Vacuum regulator, moving valve plate: a spring pulls it up against a seat, and vacuum below draws it down to let air in. Heights are from the seat face.

- Seat: a flat brass ring, 11 mm inside and 14.7 mm outside.
- The plate carries a glued rubber ring, 12.8 mm outside, 6 mm bore and 1 mm thick, which does the sealing. No load may squeeze it by more than 0.3 mm.
- A 4 mm stem comes down through the seat. Its shoulder lies 1 mm below the seat face when the valve is shut, with a 6 mm long M3 end below that. The plate must sit on this shoulder metal to metal, because its position sets the spring's preload.
- Spring force on the shut valve: 1.9 to 11.3 N. Opening travel: 4.5 mm.
- The regulator is screwed in complete, so the plate must pass a G3/8 thread with a 14.95 mm core.
- Room when shut: 15 mm below the seat.
- Clean air, with some moisture. 10,000 a year.

The plate must hold soft rubber at an exact height and still pass through the port. It is turned from 14 mm brass bar, which doesn't rust in moist air. The bar's own diameter serves as the outside and leaves almost 0.5 mm all round in the 14.95 mm core.

A recess 13 mm wide and 0.75 mm deep takes the rubber, which stands 0.25 mm proud. The rim round it, 0.5 mm wide, lies over the flat of the seat. If something forces the valve shut, this rim lands there first, and the rubber is squeezed by 0.25 mm at most.

The stem's shoulder rests on the recess floor, inside the rubber's 6 mm bore. Brass meets brass, so soft rubber has no say in where the plate sits on the stem. It has a small say in the preload: the shut plate rests on the seat through the rubber, and as that is squeezed the stem rises and the spring relaxes, by 0.25 mm at most.

Below the recess the plate is 6 mm thick and tapped M3 right through. That takes the stem's whole thread, and its end finishes flush. The total of 6.75 mm fits easily in the room below the seat.

CAD program (CadQuery, mm):

```python
"""Poppet, the valve plate. z = 0 is its underside, 7 mm below the seat face when shut; the recess faces up."""

import cadquery as cq

STEM_M = 3
POPPET_D = 14
POPPET_T = 6
FACING_D = 13
POPPET_RIM = 0.75

poppet = (
    cq.Workplane("XY")
    .circle(POPPET_D / 2)
    .circle(STEM_M / 2)
    .extrude(POPPET_T + POPPET_RIM)
    .cut(cq.Workplane("XY", origin=(0, 0, POPPET_T)).circle(FACING_D / 2).extrude(POPPET_RIM))
)

result = poppet
```
